- Top front cross member of a welded stainless cabinet, above two doors.
- Measured from the middle of the member: the front posts, 50 mm square, have their inner faces at ±495 mm. Front, back and top are to lie flush with the posts.
- The roof sheet lies on top. The doors' upper edges are 56 mm below the roof plane.
- Two door switches sit against the back at ±331 mm, at mid-height. Each has one M6 thread facing forward; its screw comes from the front.
- A door stop hangs from the underside at the middle, with a magnet bracket on each side.
- A slammed door gives about 500 N at the middle. The switches tolerate 8 mm of door gap.
- Wash water outside. Yearly need: 25.

Flush faces on 50 mm posts call for the same 50 x 50 x 5 mm tube in stainless 304, sawn to 990 mm. Its underside then clears the doors by 6 mm. An open channel would be lighter but would give dirt a pocket.

Stiffness is ample: 500 N at the middle of simply supported ends bends it 500 x 990³ / (48 x 193,000 x 300,000) = 0.2 mm, far inside the switches' 8 mm.

The switch screws cross a hollow section, and clamping it directly would spring the walls together. The front wall therefore has 6.6 mm holes, while the rear wall has 12.2 mm holes that admit a 12 mm sleeve. The sleeve stands on the inside of the front wall and takes the clamping force. Both pairs are drilled in a jig, so that they line up.

The part in OpenSCAD (millimetres):

```openscad
// Lintel. It lies along z about its middle; +x is its front and +y its top.

$fn = 96;

TUBE = 50;
TUBE_WALL = 5;
TUBE_R = 6;
WIDTH = 1090;
CLEAR_X = WIDTH / 2 - TUBE;
SWITCH_X = 331;
BOLT = 6;
CLEARANCE = 6.6;
SLEEVE = BOLT + 6.2;
eps = 0.01;

module rounded_square(w, r) {
    offset(r) square(w - 2 * r, center = true);
}

module square_tube(length) {
    linear_extrude(length, center = true)
        difference() {
            rounded_square(TUBE, TUBE_R);
            rounded_square(TUBE - 2 * TUBE_WALL, TUBE_R - TUBE_WALL);
        }
}

// A hole along x through the wall that starts at x.
module wall_hole(x, d) {
    translate([x - eps, 0, 0])
        rotate([0, 90, 0])
            cylinder(d = d, h = TUBE_WALL + 2 * eps);
}

// Bolt holes across a tube: the far wall lets in a sleeve that keeps the bolt from crushing it.
module sleeved() {
    wall_hole(TUBE / 2 - TUBE_WALL, CLEARANCE);
    wall_hole(-TUBE / 2, SLEEVE);
}

difference() {
    square_tube(2 * CLEAR_X);
    for (s = [-1, 1])
        translate([0, 0, s * SWITCH_X]) sleeved();
}
```
